The front wheel of a rubber track needs a fixed axle. The wheel runs on two 608 bearings (8 bore, 7 wide, inner ring 12.5 across), whose outer faces are 35 apart. On each side a sliding block holds the axle in a blind socket, 8.05 in diameter and 6 deep. The socket floors are 48 apart and each block can float 0.3 outward.

Track tension plus a hard reverse loads the wheel with up to 396 N, square to the axle. The axle doesn't turn. Bearings get changed in the customer's workshop, so they must come off without damage. Dusty air with some damp. 300 a year, please.

The sockets and bearings settle the ends: 8 mm journals and 48 overall. What is left to choose is how the bearings are kept apart. I turn a collar of 11 into the middle, so no loose spacer can get lost at a bearing change. It is smaller than the 12.5 inner rings, so it touches only those and never the seals. It is 20.9 long in the 21 between the bearings, which leaves 0.1 of play.

The journals are turned to between 7.98 and 7.99, and drawn at 7.985. A bare 8.00 is too tight: a 608's bore is 7.992 to 8.000, so the journal could be 0.008 too big, and the bearings would have to be pressed on and pulled off. With 7.99 at most they slide off, and the ends still suit the 8.05 sockets.

Each bearing passes on half of 396 N, 198 N, 7 mm from the middle of its socket. That is 1.4 N m on an 8 mm journal, or 28 MPa, so plain free-machining stainless is strong enough and won't rust in damp dust. Small chamfers lead the ends into the sockets.

The part in FreeCAD (millimetres):

```python
"""Idler axle."""

import FreeCAD as App
import Part
from FreeCAD import Vector

BALL_608 = (8, 12.5, 22, 7)
JOURNAL_D = 7.985  # limits 7.98 to 7.99, so that the bearings slide off
GAP = 39  # between the two plates in which the blocks slide
IDLER_W = 35
AXLE_COLLAR = 11
BLOCK_FLANGE = 1.2
BLOCK_SOCKET = 6
BLOCK_IN = BLOCK_FLANGE + 0.3


def turned(*profile):
    """Revolves corners (radius, z) about z."""
    points = [Vector(radius, 0, z) for radius, z in profile]
    face = Part.Face(Part.makePolygon(points + points[:1]))
    return face.revolve(Vector(0, 0, 0), Vector(0, 0, 1), 360)


def axle_profile(length, width):
    """An axle from z = 0 whose collar lies between the two 608 bearings of a wheel of that width."""
    r, journal = JOURNAL_D / 2, (length - width) / 2 + BALL_608[3] + 0.05
    half = [(0, 0), (r - 0.3, 0), (r, 0.3), (r, journal), (AXLE_COLLAR / 2, journal)]
    return [*half, *[(radius, length - z) for radius, z in half[::-1]]]


IDLER_AXLE_L = GAP + 2 * (BLOCK_SOCKET - BLOCK_IN)

axle = turned(*axle_profile(IDLER_AXLE_L, IDLER_W))

result = axle
Part.show(result)
```
